A robot's cast forearm ends short of the steel hub that turns it. This ring bridges the gap and carries the whole load between them.

Datum: the hub's front face, forward positive, in mm.

- Hub: Ø100 outside, eight M8 threads on Ø84, a Ø6 dowel on that circle, midway between two threads, standing about 6 proud.
- A fixed ring, Ø146, ends at -12. Keep a running gap of 1 or more to it, and match its diameter.
- Forearm: end face at +15, Ø106 pilot bore 4 deep, eight M8 threads on Ø128, two Ø8 dowels opposite each other on Ø126, standing about 9 proud. Each lies midway between two threads, and one is at the same angle as the hub's dowel.
- The ring goes on the forearm first. The hub's screws are then driven from the forearm's side.
- Cables and a Ø48 tube flange need a Ø60 passage.
- Peak load: 280 N m of torque, 1200 N m of tilt.
- 300 a year; splashed coolant.

The ring hangs far out on the arm, so it is aluminium, turned from 6061-T6 hollow bar.

It meets two parts that each offer several locating features, and only one may centre it on each side. On the hub a Ø100.04 recess, 10.5 mm deep, centres it, and the Ø6 dowel lies in a slot. On the forearm one Ø8 dowel fits a reamed hole and the other a slot. The spigot there is 0.34 mm slack and only guides.

- At 25.5 mm between end faces, the gap to the fixed ring is 1.5 mm.
- The forearm's screws are sunk 9 mm from the rear, so their heads clear that ring.
- The hub's screws clamp an 18 mm web. At 15 kN each they press 217 MPa under their heads, which 6061-T6 bears, and hold 8 × 15 × 0.15 × 42 mm = 756 N m.
- The bore is Ø66.
- Between bare faces, splashed coolant would creep through both joints to the cables. The floor of the recess and the face toward the forearm each get a thin coat of liquid flange sealant at assembly. Even if that lowers the friction to 0.1, the hub's screws hold 8 × 15 × 0.1 × 42 mm = 504 N m, against a peak of 280.

CAD program (CadQuery, mm):

```python
"""Forearm spacer. z = 0 is its rear face, 10.5 behind the hub's front face; +z is forward."""

import math
import cadquery as cq

FOREARM_LENGTH = 903
LEAD = 0.5  # lead-in chamfer of seats and spigots
PLAY = 0.04  # a spigot is this much under its seat
GUIDE = 0.3  # and this much more where it only guides, as a pilot or dowels locate the piece
SLOT_ROOM = 1  # along the slot of a dowel that only clocks its piece
CLEAR = 9  # M8
HEAD = 13  # ISO 4762
POINT = math.tan(math.radians(20))  # of a 140 degree drill

NOSE_X = -168
RING_D = 146
REDUCER4_X = FOREARM_LENGTH + NOSE_X + 20
SEAL_NOSE = (100, 115, 9)
NOSE_RING_END = 60
RING_GAP = 1.5
HUB_END = 72
SPACER_BACK, FOREARM_BACK = REDUCER4_X - NOSE_RING_END - RING_GAP, REDUCER4_X - 87
RING_SPIGOT = 106
RING_SCREWS_D, HUB_BOLTS_D, HUB_PIN = 128, 84, (42, 0)
FOREARM_DOWELS_D = 126
DOWEL_D, DOWEL_DEPTH = 8, 10
HUB_DOWEL_D, HUB_DOWEL_DEPTH = 6, 8

RING_R = RING_D / 2
HEAD_R = SEAL_NOSE[0] / 2
SPIGOT_R = (RING_SPIGOT - GUIDE - PLAY) / 2
SPACER_LENGTH, SPACER_RECESS = SPACER_BACK - FOREARM_BACK, HUB_END - NOSE_RING_END - RING_GAP
SPACER_END = SPACER_LENGTH + 3

# The floor of the recess and the face toward the forearm are coated with liquid flange sealant at assembly, to keep coolant from the cables.
outside = [
    (RING_R - LEAD, 0),
    (RING_R, LEAD),
    (RING_R, SPACER_LENGTH - LEAD),
    (RING_R - LEAD, SPACER_LENGTH),
    (SPIGOT_R, SPACER_LENGTH),
    (SPIGOT_R, SPACER_END - LEAD),
    (SPIGOT_R - LEAD, SPACER_END),
]
inside = [
    (HEAD_R + LEAD, 0),
    (HEAD_R + PLAY / 2, LEAD),
    (HEAD_R + PLAY / 2, SPACER_RECESS),
    (33, SPACER_RECESS),
    (33, SPACER_END - 1),
    (34, SPACER_END),
]
spacer = cq.Workplane("XZ").polyline(outside + inside[::-1]).close().revolve(360, (0, 0), (0, 1))

# Ring screws, counterbored from the rear face
spacer = (
    spacer.copyWorkplane(cq.Workplane("XY").workplane(invert=True))
    .polarArray(RING_SCREWS_D / 2, 22.5, 360, 8)
    .cboreHole(CLEAR, HEAD + 1, 9, depth=SPACER_LENGTH)
)

# Hub bolts, from the end of the spigot to the floor of the recess
spacer = (
    spacer.copyWorkplane(cq.Workplane("XY", origin=(0, 0, SPACER_END)))
    .polarArray(HUB_BOLTS_D / 2, 22.5, 360, 8)
    .hole(CLEAR, depth=SPACER_END - SPACER_RECESS)
)

# Reamed dowel hole with its drill point
dowel = (
    cq.Workplane("XZ", origin=(FOREARM_DOWELS_D / 2, 0, SPACER_LENGTH))
    .polyline([
        (0, -DOWEL_DEPTH - DOWEL_D / 2 * POINT),
        (DOWEL_D / 2, -DOWEL_DEPTH),
        (DOWEL_D / 2, 0),
        (0, 0),
    ])
    .close()
    .revolve(360, (0, 0), (0, 1))
)

# Slots for dowels lie toward the pilot or dowel that centres the piece, and fit only across
dowel_slot = (
    cq.Workplane("XY", origin=(-FOREARM_DOWELS_D / 2, 0, SPACER_LENGTH))
    .slot2D(SLOT_ROOM + DOWEL_D + PLAY, DOWEL_D + PLAY)
    .extrude(-DOWEL_DEPTH)
)
hub_slot = (
    cq.Workplane("XY", origin=(*HUB_PIN, SPACER_RECESS))
    .slot2D(SLOT_ROOM + HUB_DOWEL_D + PLAY, HUB_DOWEL_D + PLAY)
    .extrude(HUB_DOWEL_DEPTH)
)

result = spacer.cut(dowel).cut(dowel_slot).cut(hub_slot)
```
